Users lift the shelf rack of a freeze dryer out of its chamber by this part, one-handed, with up to 80 N hanging from it. It joins the tops of two clear plastic uprights whose inner faces are 204 mm apart; each is 5 mm thick and 25 mm wide, ends in a half circle about the bar's axis, and has two 3.4 mm holes, 7 mm to either side of that axis, for M3 x 12 screws. It stands in water vapour under vacuum and is wiped with mild detergent, at a rate of 300 racks a year.

The bar is handle and spacer in one. Round stock of 25 mm fills a hand and ends flush with the rounded tops of the uprights, so no edge sticks out. It is sawn to 204 mm, with square ends that set the uprights parallel.

I use solid 304 rather than tube, because the screws need metal in the ends; a tube would need welded plugs, which could trap water and air under vacuum. It costs about 0.8 kg, which the user lifts each time.

Each end has two M3 holes, 14 mm apart. Two screws stop the upright from turning on the bar. After 5 mm of plastic, 7 mm of each screw is left, so the thread is 8.5 mm deep and the drilling 10.5 mm. The 80 N load is far below what four such screws hold.

The model, in CadQuery:

```python
"""Crossbar."""

import cadquery as cq

RACK_HALF = 102
UPRIGHT_W = 25
SCREW_SPAN = 14
BAR_TAP = 8.5
BAR_DRILL = 10.5


def turned(profile):
    """A round piece from its (r, z) outline."""
    return cq.Workplane("XZ").polyline(profile).close().revolve(360, (0, 0), (0, 1))


def tapped_hole(d, core, thread, depth):
    return turned([(0, 0), (0, -depth - 0.3 * core), (core / 2, -depth), (core / 2, -thread), (d / 2, -thread), (d / 2, 0)])


screw_hole = tapped_hole(3, 2.5, BAR_TAP, BAR_DRILL).val()

bar = (
    cq.Workplane("XY")
    .circle(UPRIGHT_W / 2)
    .extrude(RACK_HALF, both=True)
    .faces(">Z")
    .workplane(origin=(0, 0, 0))
    .pushPoints([(-SCREW_SPAN / 2, 0), (SCREW_SPAN / 2, 0)])
    .cutEach(lambda loc: screw_hole.moved(loc))
    .faces("<Z")
    .workplane(origin=(0, 0, 0))
    .pushPoints([(-SCREW_SPAN / 2, 0), (SCREW_SPAN / 2, 0)])
    .cutEach(lambda loc: screw_hole.moved(loc))
)

result = bar
```
